- Lower edge of the side opening in a generator cabinet's welded hood. It ties the hood to the floor and backs the side panel.
- Datum: middle of the side panel, on the wall's outer face, in mm.
- Ends: welded between two corner jambs, whose edges stand at x ±160.
- Side panel: 342 x 144, so its lower edge is at -72. Its lower middle screw, M3, sits at (0,-67). A dust screen behind the panel reaches down to -52.
- Floor: 81 below the datum. Two M4 screws come up through it at x ±100, 11 behind the face.
- The hood is lowered over a chassis whose edge passes 20 behind the face.
- Load: the machine is lifted by its hood with 250 N, shared by eight floor screws, so about 31 N on each.
- Rooms of -10 to 50 °C. 800 a year.

An angle does both jobs: its upright backs the panel and its foot takes the floor screws. It is laser-cut from 1.5 mm DC01 steel, bent once, welded between the jambs and powder coated with the hood.

- Length: 320 mm, to fill the space between the jambs.
- Upright: 20 mm high. It ends at -61, which gives the panel a lap of 11 mm and stays 9 mm below the dust screen.
- Foot: 18 mm deep. The M4 nuts sit on flat sheet beyond the bend, and the chassis still passes with 2 mm to spare.
- Nuts: one 4.2 mm hole for a pressed M3 nut and two of 5.4 mm for M4, since the sheet is too thin for a good thread.

In a lift the sill bends between its ends. At the M3 hole, its weakest place, the section modulus is about 110 mm³: 31 x 60 / 110 = 17 MPa, far below the yield of mild steel.

CAD program (CadQuery, mm):

```python
"""Sill."""

import cadquery as cq

SHEET = 1.5
BEND_R = 1.5
BEND_OUT = BEND_R + SHEET
CLINCH = {3: (4.2, 6.3, 1.5), 4: (5.4, 7.9, 2), 5: (6.4, 8.7, 2)}  # shank, body, height
FOOT_H = 20
RAIL_H = 16
DECK = FOOT_H + RAIL_H
HOOD_FLANGE = 18
HOOD_SCREW_IN = 11
SILL_SCREW_Y = 100
PANEL_Z = 117
PANEL_H = 144
SIDE_PANEL_W = 342
PANEL_SCREW_IN = 5
PANEL_LAP = 11  # over the frame


length, heel, top = SIDE_PANEL_W - 2 * PANEL_LAP, DECK + BEND_OUT - PANEL_Z, PANEL_LAP - PANEL_H / 2

sill = (
    cq.Workplane("YZ")
    .moveTo(top, 0)
    .lineTo(heel, 0)
    .tangentArcPoint((heel - BEND_OUT, -BEND_OUT), relative=False)
    .lineTo(heel - BEND_OUT, -HOOD_FLANGE)
    .lineTo(heel - BEND_R, -HOOD_FLANGE)
    .lineTo(heel - BEND_R, -BEND_OUT)
    .tangentArcPoint((heel, -SHEET), relative=False)
    .lineTo(top, -SHEET)
    .close()
    .extrude(length / 2, both=True)
)

panel_hole = (
    cq.Workplane("XY")
    .center(0, PANEL_SCREW_IN - PANEL_H / 2)
    .circle(CLINCH[3][0] / 2)
    .extrude(-SHEET)
)
hood_holes = (
    cq.Workplane("XZ", origin=(0, heel, 0))
    .pushPoints([(-SILL_SCREW_Y, -HOOD_SCREW_IN), (SILL_SCREW_Y, -HOOD_SCREW_IN)])
    .circle(CLINCH[4][0] / 2)
    .extrude(BEND_OUT)
)

result = sill.cut(panel_hole).cut(hood_holes)
```
